At the back of a robot's base, 14 cables and an air hose pass from a connector plate into the base, and this part houses them. All positions are from the centre of the base's flat rear face, 74 mm above the floor. That face has a 110 × 80 mm window and four M6 tapped holes at ±70 across and ±28 up. A rubber cable seal, 124 × 94 mm with 18 mm corners and 8 thick, lies over the window and must be squeezed to 6.4. The connector plate, 260 × 128 mm, stands 130 mm behind, with a flat gasket and M5 screws at 0 and ±116 across, ±54 up. On one side, 131 mm out and 88 behind, a 68 × 112 mm battery panel needs a 56 × 90 opening and M4 threads at ±22 and ±50. An M6 earth point is needed inside. IP50, 300 a year.

The box has to widen from the base to a much larger plate and offer three flat joint faces. A sand casting in A356 gives the flare and the thick rims in one piece; folded sheet would need welded corners and added bosses.

Walls are 5 mm. The front wall is thicker and leaves 10 mm under the M6 heads. The rear rim is also 10 mm, so the M5 threads get two diameters. It leaves a mouth of 228 × 94 mm, wide enough to work on the cables.

The front face has a pocket 6.4 mm deep for the seal, so tightening the box down sets the squeeze. The side pad is faced at 131 mm, and its opening is milled to size. The earth thread has its own boss, spot-faced to bare metal. Three small tabs stand on the upper rear edge. All milling is on three sides.

The model, in FreeCAD:

```python
"""Connector box. The origin is on the floor under the middle of the robot's base, with x to the rear and z up; the brief's datum is at (200, 0, 74)."""

import math
import FreeCAD as App
import Part
from FreeCAD import Vector


def far(y, x=0, z=0):
    return App.Placement(Vector(x, y, z), App.Rotation(Vector(1, 0, 0), Vector(0, 0, -1), Vector(0, 1, 0), "ZXY"))


def rear(x, y=0, z=0):
    return App.Placement(Vector(x, y, z), App.Rotation(Vector(0, 1, 0), Vector(0, 0, 1), Vector(1, 0, 0), "ZXY"))


def front(x, y=0, z=0):
    return App.Placement(Vector(x, y, z), App.Rotation(Vector(0, 1, 0), Vector(0, 0, -1), Vector(-1, 0, 0), "ZXY"))


def grid(xs, ys):
    return [(x, y) for x in xs for y in ys]


def both(size):
    return -size, size


CLEAR = {3: 3.4, 4: 4.5, 5: 5.5, 6: 6.6, 8: 9, 10: 11, 14: 15.5}
STOCK = 2
OVER = 5
PRINT = 30
CABLE_SEAL_T = 8
SQUEEZE = 0.8
CABLE_SEAL_SET = SQUEEZE * CABLE_SEAL_T
DUCT_X = 200
DUCT_W = 184
DUCT_WINDOW = (110, 80)
BOX_Z, BOX_H, BOX_W, BOX_FLARE_X, BOX_X, BOX_WALL, BOX_END = 74, 128, 260, 245, 330, 5, 10
BOX_SCREWS = grid(both(70), both(28))
PANEL, PANEL_X, PANEL_Y = (68, 112), 288, 131
BOX_WINDOW = (56, 90, 6, 9)  # width, height, corner radius, depth
BOX_EARTH_AT, BOX_EARTH_SPOT = (-72, 0), (18, STOCK)  # on a boss
BOX_MOUTH, BOX_CORNER, BOX_TABS = (228, 94, 14), 8, ((-58, 0, 58), 28, 10, 10)  # tabs on its rear edge: places, width, height, depth


def lean(height, degrees=1):
    return height * math.tan(math.radians(degrees))


def oblong(w, h, r=0, z=0):
    x, y = w / 2, h / 2
    if not r:
        corners = [Vector(x, y, z), Vector(-x, y, z), Vector(-x, -y, z), Vector(x, -y, z)]
        return Part.makePolygon(corners + corners[:1])
    centres = [(x - r, y - r), (r - x, y - r), (r - x, r - y), (x - r, r - y)]
    arcs = [Part.makeCircle(r, Vector(cx, cy, z), Vector(0, 0, 1), 90 * i, 90 * i + 90) for i, (cx, cy) in enumerate(centres)]
    edges = []
    for i, arc in enumerate(arcs):
        following = arcs[(i + 1) % 4]
        edges += [arc, Part.makeLine(arc.Vertexes[-1].Point, following.Vertexes[0].Point)]
    return Part.Wire(edges)


def pad(plane, w, h, r, start, end, draft=0):
    """A rectangle with round corners, raised between two heights over the plane."""
    if draft:
        less = 2 * lean(end - start, draft)
        solid = Part.makeLoft([oblong(w, h, r, start), oblong(w - less, h - less, r, end)], True, True)
    else:
        solid = Part.Face(oblong(w, h, r, start)).extrude(Vector(0, 0, end - start))
    solid.Placement = plane
    return solid


def flat(face, w, h, r=10, depth=0):
    """A milled face or pocket with round corners."""
    return pad(face, w, h, r, -depth, OVER)


def holes(face, at, d, depth, spot=()):
    """A pattern of through holes. Spot: (diameter, depth) of a counterbore."""
    tool = Part.makeCylinder(d / 2, depth + 2, Vector(0, 0, -depth - 1))
    if spot:
        tool = tool.fuse(Part.makeCylinder(spot[0] / 2, spot[1] + OVER, Vector(0, 0, -spot[1])))
    pattern = Part.makeCompound([tool.translated(Vector(x, y, 0)) for x, y in at])
    pattern.Placement = face
    return pattern


def box_section(x, w, wall=0):
    section = oblong(w - 2 * wall, BOX_H - 2 * wall - 2 * lean(BOX_X - x), BOX_CORNER - wall)
    section.Placement = rear(x, 0, BOX_Z)
    return section


def connector_box_skin():
    skin = Part.makeLoft([
        box_section(DUCT_X - STOCK, DUCT_W - 6),
        box_section(BOX_FLARE_X, BOX_W - 3),
        box_section(BOX_X + STOCK, BOX_W),
    ], True, True)
    parts = [pad(front(BOX_X + STOCK, PANEL_Y - 2, BOX_Z), 10, PANEL[1] + 4, 0, 0, PANEL[0] + 12, draft=1)]  # seat of the battery panel
    middles, width, height, depth = BOX_TABS
    for y in middles:
        parts.append(pad(front(BOX_X + STOCK, y, BOX_Z + BOX_H / 2), width, 2 * height, 3, 0, depth + STOCK, draft=3))
    for part in parts:
        skin = skin.fuse(part)
    return skin.removeSplitter()


def connector_box_room():
    room = Part.makeLoft([
        box_section(DUCT_X + BOX_END + STOCK, DUCT_W + 12, BOX_WALL),
        box_section(BOX_FLARE_X + 2, BOX_W - 3, BOX_WALL),
        box_section(BOX_X - BOX_END, BOX_W, BOX_WALL),
    ], True, True)
    w, h, r, _ = BOX_WINDOW
    for opening in (
        pad(rear(BOX_X - BOX_END - 1, 0, BOX_Z), *BOX_MOUTH, 0, BOX_END + PRINT),
        pad(front(DUCT_X + BOX_END + STOCK + 1, 0, BOX_Z), *DUCT_WINDOW, 12, 0, BOX_END + PRINT),
        pad(panel_face, w - 2 * STOCK, h - 2 * STOCK, r, -12, -2),
    ):
        room = room.fuse(opening)
    y, z = BOX_EARTH_AT
    boss = Part.makeCylinder(BOX_EARTH_SPOT[0] / 2 - 1, 3 * STOCK, Vector(DUCT_X + BOX_END, y, BOX_Z + z), Vector(1, 0, 0))
    return room.cut(boss).removeSplitter()


front_face = front(DUCT_X, 0, BOX_Z)
back_face = rear(BOX_X, 0, BOX_Z)
panel_face = far(PANEL_Y, PANEL_X, BOX_Z)

box = connector_box_skin().cut(connector_box_room())
for tool in (
    flat(front_face, DUCT_W + 20, BOX_H + 20),
    flat(front_face, DUCT_WINDOW[0] + 14, DUCT_WINDOW[1] + 14, 18, CABLE_SEAL_SET),
    flat(back_face, BOX_W + 30, BOX_H + 20),
    flat(panel_face, 100, BOX_H + 10),
    flat(panel_face, *BOX_WINDOW),
    holes(rear(DUCT_X + BOX_END + STOCK, 0, BOX_Z), BOX_SCREWS, CLEAR[6], BOX_END + 2 * STOCK, (13, STOCK)),
    holes(back_face, grid((-116, 0, 116), both(54)), 5, BOX_END),
    holes(panel_face, grid(both(22), both(50)), 4, 9),
    holes(rear(DUCT_X + BOX_END + 3 * STOCK, 0, BOX_Z), [BOX_EARTH_AT], 6, BOX_END + 3 * STOCK, BOX_EARTH_SPOT),
):
    box = box.cut(tool)

result = box.removeSplitter()
Part.show(result)
```
